- One beam lies against the underside of a thin sheet deck, holds four lift drives in line with their columns, and carries a fifth column.
- Datum: the beam's underside, in the row of the columns; x right, y rear.
- Columns: x = −270, −135, 0, 135 and 272, y = 0. Each has a 29 mm spigot and three M4 screws from above, on a 20 mm radius at 90°, 210° and 330°.
- At each of the first four columns, measured from its axis: a ball bearing 19 × 6 at (0, −32); the end of a 30 × 20 rail centred at (0, 56), with M4 threads at (±10, 60.5); two 10 mm pillars at (±16, −60), each with an M4 thread in its middle; a 12 mm rubber buffer at (0, 33), let in 4 mm.
- Right of each of these columns, a moving cable loop rises into the beam's level at (48, −45 to −25); cable holders are fixed from below by M4 screws at (47.5, 17), (58.5, 17) and (76, 1.5), and a position sensor by M3 screws at (37, 20.5) and (37, 39.5).
- Loads: 120 N upward at a buffer; 4.5 N m at a column.
- It must pass an opening 650 mm wide. Dry, indoors.
- 40 needed a year.

What matters here is that bearing, rail, pillars and column of one lift stand in line. I therefore cut the outline of one 6061 plate by laser, then mill the locating seats and bores from the underside in one clamping.

The plate is 604 × 140 × 8 mm. Eight millimetres holds the 6 mm bearing and leaves a 2 mm ledge above it, with a 15 mm hole that keeps it clear of the turning inner ring. It also gives the column screws two diameters of M4 thread.

Rails and pillars enter seats 2.5 mm deep with 0.1 mm play and a lead-in, so they locate themselves before their countersunk screws are tightened. The rail seats have relieved corners, because a cutter cannot leave them square. The spigot bores are 29.1 mm.

Each station has two windows. The cable loop rises into the front one, 64 × 54 mm, and both save weight. Small threaded holes beside them take cable holders and the position sensor.

CAD program (CadQuery, mm):

```python
"""Drive beam. Carries the four drives and the fifth column; origin on its underside, in the row of the columns."""

import math
import cadquery as cq

PITCH = 135  # station to station
STATION_X = [(k - 2) * PITCH for k in range(4)]
LEAD_IN = 0.5
PLAY = 0.1  # of seats and pilots
CLEAR = {2.5: 2.9, 3: 3.4, 4: 4.5, 5: 5.5, 6: 6.6}  # clearance holes
SINK = 2.24  # head of an ISO 10642 screw, in diameters
COLLAR_SPIGOT = 29
COLLAR_R, COLLAR_ANGLES = 20, (90, 210, 330)
BEAM_L, BEAM_W, BEAM_T = 604, 140, 8
WINDOWS, WINDOW_R = [((74, -30), (64, 54)), ((79, 42), (56, 32))], 8  # middle and size; the cable's arch rises into the first
SEAT_DEEP, SEAT_RELIEF = 2.5, 5  # seats of rails and pillars
SCREW_Y = -32
BEARING_D = 19
BEARING_B = 6
BEARING_PASS = 15
BEARING_SEAT = BEARING_D - 0.02  # N7
BASE_R = 4
RAIL_W = 30
RAIL_T = 20
RAIL_Y = 56
RAIL_SCREWS = [(x, RAIL_Y + 4.5) for x in (-10, 10)]
PILLAR_D = 10
PILLARS = [(x, -60) for x in (-16, 16)]
FLAG_Y = 30
BUFFER_D = 12
BUFFER_Y = 33
BUFFER_SEAT = 4
BUFFER_SEAT_D = BUFFER_D + 0.4
FORK_X = 37
FORK_HOLES = 19
CHAIN_H = 8
CHAIN_R = 28
LOOP_FRONT = -45
LOOP_REAR = LOOP_FRONT + 2 * CHAIN_R
CLIP_X = 76
CLIP_HOLE_X = 9.5
HANGER_X, HANGER_Y, HANGER_W = 53, LOOP_REAR - CHAIN_H / 2, 22  # the holder of the cable loop's fixed end: its middle, the face of its leg, and its width
HANGER_FOOT = 15.5
HANGER_EDGE = 5.5
PUMP_X = 272


def around(r, angles, x=0, y=0):
    return [(x + r * math.cos(math.radians(a)), y + r * math.sin(math.radians(a))) for a in angles]


def corners(w, h, x=0, y=0):
    return [(x + i * w / 2, y + j * h / 2) for i in (-1, 1) for j in (-1, 1)]


def at_stations(points):
    return [(x + u, v) for x in STATION_X for u, v in points]


def placed(tool, points):
    """Copies of a tool at the points, on the underside."""
    shape = tool.val()
    return cq.Workplane("XY").pushPoints(points).eachpoint(lambda loc: shape.moved(loc))


def bored(d, depth, lead=LEAD_IN):
    """The room of a flat-bottomed bore with a lead-in, from the underside up."""
    return (
        cq.Workplane("XZ")
        .polyline([(0, 0), (d / 2 + lead, 0), (d / 2, lead), (d / 2, depth), (0, depth)])
        .close()
        .revolve(360, (0, 0, 0), (0, 1, 0))
    )


COLUMNS_X = STATION_X + [PUMP_X]
COLLAR_SCREWS = around(COLLAR_R, COLLAR_ANGLES)
UPRIGHT_SCREWS = RAIL_SCREWS + PILLARS
FORK_SCREWS = [(FORK_X, FLAG_Y + s * FORK_HOLES / 2) for s in (-1, 1)]
CLIP_SCREW = (CLIP_X, LOOP_REAR - CLIP_HOLE_X)
HANGER_HOLES = [(s * (HANGER_W / 2 - HANGER_EDGE), HANGER_FOOT - HANGER_EDGE) for s in (-1, 1)]
HANGER_SCREWS = [(HANGER_X + x, HANGER_Y + y) for x, y in HANGER_HOLES]
RAIL_RELIEFS = corners(RAIL_W - 3, RAIL_T - 3, 0, RAIL_Y)


def rail_pocket_sketch(grow=0):
    return (
        cq.Sketch()
        .rect(RAIL_W + PLAY + 2 * grow, RAIL_T + PLAY + 2 * grow)
        .vertices()
        .fillet(SEAT_RELIEF / 2 + grow)
    )


def rail_seat():
    """The room over z = 0 that locates a rail's end, with a lead-in and relieved corners."""
    middle = (0, RAIL_Y, 0)
    pocket = cq.Workplane("XY", origin=middle).placeSketch(rail_pocket_sketch()).extrude(SEAT_DEEP)
    lead = cq.Workplane("XY", origin=middle).placeSketch(rail_pocket_sketch(LEAD_IN)).extrude(LEAD_IN, taper=45)
    reliefs = cq.Workplane("XY").pushPoints(RAIL_RELIEFS).circle(SEAT_RELIEF / 2).extrude(SEAT_DEEP)
    return pocket.union(lead).union(reliefs)


beam = cq.Workplane("XY").rect(BEAM_L, BEAM_W).extrude(BEAM_T).edges("|Z").fillet(BASE_R)
for middle, size in WINDOWS:
    beam = beam.cut(
        cq.Workplane("XY")
        .pushPoints(at_stations([middle]))
        .rect(*size)
        .extrude(BEAM_T)
        .edges("|Z")
        .fillet(WINDOW_R)
    )

# seats in the underside
beam = (
    beam.cut(placed(rail_seat(), [(x, 0) for x in STATION_X]))
    .cut(placed(bored(BEARING_SEAT, BEARING_B), at_stations([(0, SCREW_Y)])))
    .cut(placed(bored(PILLAR_D + PLAY, SEAT_DEEP), at_stations(PILLARS)))
    .cut(
        cq.Workplane("XY")
        .pushPoints(at_stations([(0, BUFFER_Y)]))
        .circle(BUFFER_SEAT_D / 2)
        .extrude(BUFFER_SEAT)
    )
)

# through holes, from the top
beam = (
    beam.faces(">Z")
    .workplane(origin=(0, 0, 0))
    .pushPoints([(x, 0) for x in COLUMNS_X])
    .cskHole(COLLAR_SPIGOT + PLAY, COLLAR_SPIGOT + PLAY + 2 * LEAD_IN, 90)
    .pushPoints([(x + u, v) for x in COLUMNS_X for u, v in COLLAR_SCREWS])
    .hole(4)
    .pushPoints(at_stations(UPRIGHT_SCREWS))
    .cskHole(CLEAR[4], SINK * 4, 90)
    .pushPoints(at_stations([(0, SCREW_Y)]))
    .hole(BEARING_PASS)
    .pushPoints(at_stations(FORK_SCREWS))
    .hole(3)
    .pushPoints(at_stations([CLIP_SCREW] + HANGER_SCREWS))
    .hole(4)
)

result = beam
```
